- Side wall of a lifting operator's deck. It joins the floor to a control shelf and hangs the deck on its mast.
- Datum: top of the floor, at the deck's front edge; backward is negative.
- A folded sheet forms the floor, rises at the front edge to a shelf at height 965 mm, and runs forward to +450 mm. This part closes its end.
- Below is a floor beam with its top at −6 mm.
- Mast pad: 90 × 240 mm, leaning 20° forward, on the outer face, centred at +353 mm and height 820 mm.
- Two hand rails end on the outer face at −80 mm, at heights 455 and 905 mm. A 35 mm roof post overlaps the top 121 mm, at +160 mm.
- Load: about 6.5 kN, half the manned deck, centred some 700 mm behind the pad.
- 24 a year.

The deck hangs behind its masts, so this wall works as a bracket that bends in its own plane: 6.5 kN × 0.7 m = 4.6 kN·m. A flat plate is stiff that way. I laser-cut it from 10 mm S235 and weld it to the sheet's end and to the floor beam.

It is 350 mm wide at the floor and leans forward as it rises, to 610 mm at the shelf. The full moment acts only at the pad. Even if the lower part, about 350 mm wide, took all of it, it would see only some 22 MPa, so S235 is enough.

The front edge slopes out from height 305 to 805 mm, so the whole mast pad lies on the plate without filling the space under the shelf. The rear edge stays far enough back for both hand rails to overlap it, the upper by about 80 mm. The roof post is welded to the outer face near the top.

The model, in CadQuery:

```python
"""Deck cheek. x points forward and z up; the top of the floor at the deck's front edge is x = -1250, z = 1795."""

import cadquery as cq

DECK_X = (-2100, -1250)
DECK_Z = 1795
SHELF_Z = 2760

result = (
    cq.Workplane("XZ")
    .polyline([
        (-1600, DECK_Z - 6),
        (DECK_X[1], DECK_Z - 6),
        (-1180, 2100),
        (-790, 2600),
        (-790, SHELF_Z),
        (-1400, SHELF_Z),
    ])
    .close()
    .extrude(10 / 2, both=True)
)
```
